Two carbon brushes slide in one brass guide. Their flexible leads, 1.2 mm thick, need a removable end piece that passes the current to the guide: 10.2 A, and 36 A for moments. It also backs the brush springs, 5.8 mm across, at 1.9 N each.

Datum is the guide's end face:

- The face is 21 × 10 mm, with two pockets of 8.1 × 6.4 mm whose centres are 8.9 mm apart on the long axis.
- Above the face is a round room of 19 mm.
- An insulating sleeve leaves a slot beside each of the guide's two long flats, which are 10 mm apart: 6.7 mm wide, 13.9 mm across both, 7 mm deep.
- A screw cap clamps the piece. Its thread first catches 4.6 mm before it is home. The piece must not turn with the cap, or the leads twist off.

Needed: 5,000 a year.

The piece must conduct, stay flat under the springs and resist the cap's drag. Brass C260 strip, 0.8 mm thick, does this and bends well, so blanking and bending give the whole shape.

The disc is 18.6 mm across, to pass the 19 mm room, and trimmed to 9 mm wide. It rests on the guide's rim, with 1.3 mm of land along each long side of the pockets. Two 1.6 mm holes, 8.9 mm apart, take the leads at the middle of each spring.

Two ears, 6 mm wide, are bent down beside the guide's flats with 0.8 mm of clearance and slide in the sleeve's slots. They reach 6.5 mm below the disc. When the cap's thread first catches, 4.6 mm from home, they are already about 2 mm into the slots, so the disc cannot follow the cap. The inner bend radius is one thickness.

The part in CadQuery (millimetres):

```python
"""Contact disc. Its ears slide in the sleeve's slots before the cap's thread takes hold, so it cannot turn with the cap."""

import math

import cadquery as cq

GUIDE_W = 10
DISC_D, DISC_T, DISC_EAR = 18.6, 0.8, (6, 6.5)  # width and length of the ears that straddle the guide

BRUSH_PLACES = [(4.45, 0), (-4.45, 0)]
EAR_OUT = GUIDE_W / 2 + 2 * DISC_T
PIGTAIL_HOLE, DISC_W = 1.6, GUIDE_W - 1

flat = (
    cq.Workplane("XY")
    .circle(DISC_D / 2)
    .extrude(DISC_T)
    .intersect(cq.Workplane("XY").rect(2 * DISC_D, DISC_W).extrude(DISC_T))
    .union(cq.Workplane("XY").rect(DISC_EAR[0], GUIDE_W).extrude(DISC_T))
    .edges("|Z")
    .filter(lambda e: abs(abs(e.Center().y) - DISC_W / 2) < 0.01)
    .fillet(0.4)
    .cut(cq.Workplane("XY").pushPoints(BRUSH_PLACES).circle(PIGTAIL_HOLE / 2).extrude(DISC_T))
)

BEND = math.sqrt(0.5)
ear = (
    cq.Workplane("YZ")
    .moveTo(GUIDE_W / 2, DISC_T)
    .threePointArc(
        (GUIDE_W / 2 + 2 * DISC_T * BEND, -DISC_T + 2 * DISC_T * BEND),
        (EAR_OUT, -DISC_T),
    )
    .lineTo(EAR_OUT, -DISC_EAR[1])
    .lineTo(EAR_OUT - DISC_T, -DISC_EAR[1])
    .lineTo(EAR_OUT - DISC_T, -DISC_T)
    .threePointArc(
        (GUIDE_W / 2 + DISC_T * BEND, -DISC_T + DISC_T * BEND),
        (GUIDE_W / 2, 0),
    )
    .close()
    .extrude(DISC_EAR[0] / 2, both=True)
)

result = flat.union(ear).union(ear.mirror("XZ"))
```
